Please design the fixed axle on which the front thigh of a 2.85 kg walking robot swings by ±20°. Measure from the outboard face of the thigh's bearing pair.

Inboard of that face come the pair, 14 mm over its 5 mm bore inner rings, a 0.5 mm shim, and a 5 mm plate. Outboard, a 6 mm plate starts at 19.5 mm. Both plates are aluminium 6061, have reamed 5 mm holes in line, with a 0.3 mm lead-in at both mouths, and are open on their far faces. The axle must hold the plates at this distance and clamp the inner rings, so that only the balls turn.

A landing tilts the thigh with 1.6 N m across the axle and pushes it up with 28 N. The outer plate goes on first, and the leg is then slid on from inboard. Dry indoor use; four pieces a year.

Two plates must be located and a bearing pair clamped, all on one line, so I turn the rod in one piece from 303 stainless and grind both 5 mm ends to 4.992 mm.

A 7 mm collar stops the inner rings. The inboard journal is 19 mm long and ends 0.5 mm short of the plate's far face, so a screw and washer pull plate, shim and rings against the collar. The outboard spigot, 5.5 mm in a 6 mm plate, works the same way. Each end has an M3 thread 8 mm deep.

The shoulder on the outer plate is 8 mm across with 7 mm flats for a spanner. It leaves 23 mm² on the aluminium, or 87 MPa at 2 kN of screw pull.

The landing's moment gives 1.6 N m / 39.5 mm = 41 N at each plate, and the direct load adds 7 N at the outer one. That makes about 1.17 N m at the outer ball row: 95 MPa in a 5 mm section, on top of 102 MPa from the inboard screw's 2 kN.

The model, in FreeCAD:

```python
"""Hip rod. The front thigh's axle, with a ground end in a reamed seat of each hip plate."""

import FreeCAD as App
import Part
from FreeCAD import Vector

LEG_X = 70
PITCH = {2: 0.4, 2.5: 0.45, 3: 0.5}
LEAD = 0.3  # lead-in of seats and shaft ends
BEARINGS = {  # bore, outside, width, flange's diameter and thickness
    "Pivot": (3, 8, 4, 9.5, 0.9),  # F693, static rating 180 N
    "Knee": (3, 10, 4, 11.5, 1),  # F623, 220 N
    "Hip": (5, 13, 4, 15, 1),  # F695, 430 N
    "Input": (4, 9, 4, 10.3, 1),  # F684
    "Output": (10, 19, 5, 21, 1),  # F6800, 840 N
    "Cup": (15, 21, 4, 0, 0),  # 6702, 580 N
    "Stub": (8, 14, 4, 0, 0),  # MR148, 385 N
    "Trunnion": (15, 21, 4, 0, 0)}  # 6702
BORE, _, WIDTH, _, FLANGE = (dict(zip(BEARINGS, column)) for column in zip(*BEARINGS.values()))
G6 = {3: 0.005, 4: 0.008, 5: 0.008, 15: 0.01}  # the inner rings slide onto journals that are this much under size, the middle of ISO g6
H5 = 0.004  # the output shaft's journals, which centre the gear's teeth, are a push fit, ISO h5
JOURNAL = {kind: d - (H5 if kind in ("Cup", "Output", "Stub") else G6[d]) for kind, d in BORE.items()}
SUNK = {kind: WIDTH[kind] - FLANGE[kind] for kind in BEARINGS}  # how far each goes into its seat
SHIM_T = 0.5
CUP_L = 15
SHOULDER_Z = 1.5
OUTPUT_LAND = 0.5
OUTPUT_COLLAR_T = 1
BEARING_GAP = 2.5
CUP_BEARING_Z = -CUP_L - OUTPUT_LAND - OUTPUT_COLLAR_T
CUP_SEAT_END = CUP_BEARING_Z - WIDTH["Cup"]
HOUSING_END = CUP_SEAT_END - BEARING_GAP - SUNK["Output"]
BAR_T = 6  # thighs and rear upright
HUB_Z = HOUSING_END - FLANGE["Output"] - SHIM_T - BAR_T / 2
GEAR_X = LEG_X - HUB_Z
OUTER_T = 6
FLANGE_PLAY = 0.5  # the outer plate centres the gear, and only the motor plate holds it endwise
OUTER_X = GEAR_X + SHOULDER_Z - FLANGE_PLAY - OUTER_T / 2
EYE_SPACERS = {"Pivot": 1, "Knee": 6, "Hip": 6}  # between the inner rings of a pair; each is faced to its own eye within 0.02, and the pair has 0.07 of end play
EYE_T = {kind: 2 * SUNK[kind] + spacer for kind, spacer in EYE_SPACERS.items()}  # the bar or boss that holds the pair
EYE_HALF = {kind: t / 2 + FLANGE[kind] for kind, t in EYE_T.items()}  # from its middle to the bearings' outer faces
INNER_T = 5
ROD_D, ROD_TAP, ROD_COLLAR_D, ROD_COLLAR_L = 5, 8, 7, 2
ROD_FOOT_D, ROD_FOOT_L, ROD_FLATS = 8, 4, 7  # the shoulder on the outer plate, with flats for a spanner: 23 mm2, or 87 MPa at 2 kN
ROD_SPIGOT_L = OUTER_T - SHIM_T
ROD_L = OUTER_X - OUTER_T / 2 - LEG_X - EYE_HALF["Hip"]
ROD_JOURNAL_L = 2 * EYE_HALF["Hip"] + INNER_T  # ends a shim's thickness short of the inner plate's far face
Z = Vector(0, 0, 1)


def tapped(shape, thread, way, point, depth):
    """Tapped to its depth and drilled two pitches further, in the face that looks along way."""
    thread_hole = Part.makeCylinder(thread / 2, depth, point, -way)
    drill_hole = Part.makeCylinder((thread - PITCH[thread]) / 2, depth + 2 * PITCH[thread], point, -way)
    return shape.cut(thread_hole).cut(drill_hole)


def break_rims(shape, *rims, size=LEAD):
    """Chamfers the circular edges given as (diameter, height)."""
    circles = [e for e in shape.Edges if isinstance(e.Curve, Part.Circle)]
    return shape.makeChamfer(size, [e for e in circles if any(
        abs(2 * e.Curve.Radius - d) < 1e-3 and abs(e.Curve.Center.z - z) < 1e-3 for d, z in rims)])


rod = Part.makeCylinder(ROD_D / 2, ROD_L)
collar = Part.makeCylinder(ROD_COLLAR_D / 2, ROD_COLLAR_L)
journal = Part.makeCylinder(JOURNAL["Hip"] / 2, ROD_JOURNAL_L, Vector(0, 0, -ROD_JOURNAL_L))
foot = Part.makeCylinder(ROD_FOOT_D / 2, ROD_FOOT_L, Vector(0, 0, ROD_L - ROD_FOOT_L))
foot = foot.common(Part.makeBox(2 * ROD_FOOT_D, ROD_FLATS, ROD_FOOT_L,
                                Vector(-ROD_FOOT_D, -ROD_FLATS / 2, ROD_L - ROD_FOOT_L)))
spigot = Part.makeCylinder(JOURNAL["Hip"] / 2, ROD_SPIGOT_L, Vector(0, 0, ROD_L))
rod = rod.multiFuse([collar, journal, foot, spigot]).removeSplitter()
rod = break_rims(rod, (JOURNAL["Hip"], -ROD_JOURNAL_L), (JOURNAL["Hip"], ROD_L + ROD_SPIGOT_L))
rod = tapped(rod, 3, Z, Vector(0, 0, ROD_L + ROD_SPIGOT_L), ROD_TAP)
rod = tapped(rod, 3, -Z, Vector(0, 0, -ROD_JOURNAL_L), ROD_TAP)

result = rod
Part.show(result)
```
